This part stiffens the root of a drone's hollow arm, where two vertical screw axes 52 mm apart hold the arm between two plates. Take the inner axis at the arm's mid-height as datum.

The tube starts 11 mm behind it. Inside, the tube is 49.6 mm high and 21.6 wide at the middle, narrowing to 18.6 at top and bottom, with 3.8 mm corners. On each axis a steel bush, 9 mm in diameter and 11.5 long, enters from above and another from below, mouths 24.6 mm from mid-height. Screw tips reach 12.8 mm below the mouths.

A 10 mm harness runs lengthwise at mid-height and leaves through one side wall. In the worst manoeuvre the plates press on the arm with 1.3 kN at the outer axis and 1.15 kN at the inner. We need 400 a year.

The tube's thin roof must not cave in under 1.3 kN, yet the middle has to stay open for the harness. That gives a channel: an upper and a lower bar joined by a 2 mm web on one side, open on the side where the wires leave.

I mill it from 6061 and bond it in. It is 49.2 mm high, which leaves 0.2 mm of epoxy above and below, and 3 mm chamfers clear the tube's corners. The bars are 3.5 mm thick and swell to 13 mm at each axis. The bush bores are 9.1 mm wide and 11.5 deep, so 1.5 mm of floor stays under each bush, with a 5.5 mm hole for the screw's tip. Between the bosses 23.2 mm remains free, ample for the harness. The ends run 8 mm past the axes. A 24 mm hole lightens the web between them.

CAD program (CadQuery, mm):

```python
"""Root insert."""

import cadquery as cq

INSERT_W, INSERT_H, INSERT_CHAMFER = 18, 49.2, 3  # 0.2 of epoxy above and below, and 0.05 in the profile's smallest bore
INSERT_WEB = 2
INSERT_BAR = 3.5
INSERT_END = 8
ROOT_BOSS = 13
BUSH_D = 9
BUSH_L = 11.5
CLEAR = {1.6: 1.8, 3: 3.4, 4: 4.5, 5: 5.5}  # clearance holes
LEAD_IN = 0.5
GLUE_GAP = 0.1  # on the diameter


def insert_channel(bolts, boss_h):
    """The room between an insert's upper and lower bar, which swell to a boss at each bolt."""
    bar, boss = INSERT_H / 2 - INSERT_BAR, INSERT_H / 2 - boss_h
    edge = [
        (-INSERT_END, boss),
        (7, boss),
        (9, bar),
        (bolts - 9, bar),
        (bolts - 7, boss),
        (bolts + INSERT_END, boss),
    ]
    return (
        cq.Workplane("XZ")
        .workplane(offset=INSERT_W / 2 - INSERT_WEB)
        .polyline([(x, -z) for x, z in edge] + edge[::-1])
        .close()
        .extrude(-INSERT_W)
        .edges("|Y")
        .filter(lambda e: abs(abs(e.Center().z) - bar) < 0.01)
        .fillet(5)
        .edges("|Y")
        .filter(lambda e: abs(abs(e.Center().z) - boss) < 0.01 and 0 < e.Center().x < bolts)
        .fillet(2)
    )


bolts = 52
boss_h = ROOT_BOSS

channel = (
    cq.Workplane("XY")
    .box(bolts + 2 * INSERT_END, INSERT_W, INSERT_H)
    .translate((bolts / 2, 0, 0))
    .edges("|X")
    .chamfer(INSERT_CHAMFER)
    .cut(insert_channel(bolts, boss_h))
)

# lightening hole
channel = channel.cut(cq.Workplane("XZ").center(bolts / 2, 0).circle(12).extrude(INSERT_W))

for side in (">Z", "<Z"):
    channel = (
        channel.faces(side)
        .workplane(centerOption="CenterOfBoundBox")
        .rarray(bolts, 1, 2, 1)
        .cboreHole(CLEAR[5], BUSH_D + GLUE_GAP, BUSH_L, boss_h)
        .faces(side)
        .edges("%CIRCLE")
        .chamfer(LEAD_IN)
    )

result = channel
```
